A servo motor's rotor core is a stack of 66 equal sheets, 23.1 mm long in all. It carries ten magnets and turns at up to 5000 rpm, with frequent starts and stops, so it should be light far from the axis.

Interfaces, all about the shaft's axis:

- Shaft seat: 16.04 mm over a straight knurl; the stack is pressed on once.
- Magnets: ten equal arcs, 2.5 mm thick, with an inside radius of 13.03 mm. They are glued on, 1.26 mm apart, and must be evenly spaced without a fixture.
- Field under the magnets: about 0.9 T, closing through the sheet from each pole to the next.
- Peak torque: 2.2 N m.

Production takes 1,320,000 sheets a year.

The sheet carries magnetic flux and is needed by the million, so it is stamped from 0.35 mm electrical steel. Bore, holes and rim are cut in one stroke, which keeps them true to each other. The strip comes with bonding varnish, and the stack is baked into one block.

The rim is 26 mm across, which leaves 0.03 mm for glue. Ten ribs, 1.2 mm wide and 0.7 mm high, space the magnets and take their torque: 2200/13.35 = 165 N, shared by ten ribs along the whole stack.

Ten holes of 2.4 mm lie at 10.4 mm radius, each under the middle of a magnet. There the flux divides to both sides and needs little steel; between the poles the full 5 mm ring remains. The holes remove about 0.9e-6 kg m² from the rotor. Webs of 1.2 and 1.4 mm remain to bore and rim. The 16 mm bore is 0.04 mm tight on the knurl.

The model, in FreeCAD:

```python
"""Rotor lamination."""

import FreeCAD as App
import Part
from FreeCAD import Vector

CORE_SEAT = 16
SHEET = 0.35
POLES, CORE_D, CORE_RIB_W, CORE_RIB_H, CORE_HOLE, CORE_HOLE_R = 10, 26, 1.2, 0.7, 2.4, 10.4

Z = Vector(0, 0, 1)

rib = Part.makeBox(2 * CORE_RIB_H, CORE_RIB_W, SHEET,
                   Vector(CORE_D / 2 - CORE_RIB_H, -CORE_RIB_W / 2, 0))
ribs = [rib.rotated(Vector(), Z, i * 360 / POLES) for i in range(POLES)]
sheet = Part.makeCylinder(CORE_D / 2, SHEET).multiFuse(ribs).removeSplitter()

# the upright edges: the corners and the feet of the ribs
sheet = sheet.makeFillet(0.25, [e for e in sheet.Edges if e.BoundBox.ZLength > SHEET / 2])

hole = Part.makeCylinder(CORE_HOLE / 2, SHEET, Vector(CORE_HOLE_R, 0, 0))
holes = [hole.rotated(Vector(), Z, (i + 0.5) * 360 / POLES) for i in range(POLES)]
sheet = sheet.cut([Part.makeCylinder(CORE_SEAT / 2, SHEET)] + holes)

result = sheet
Part.show(result)
```
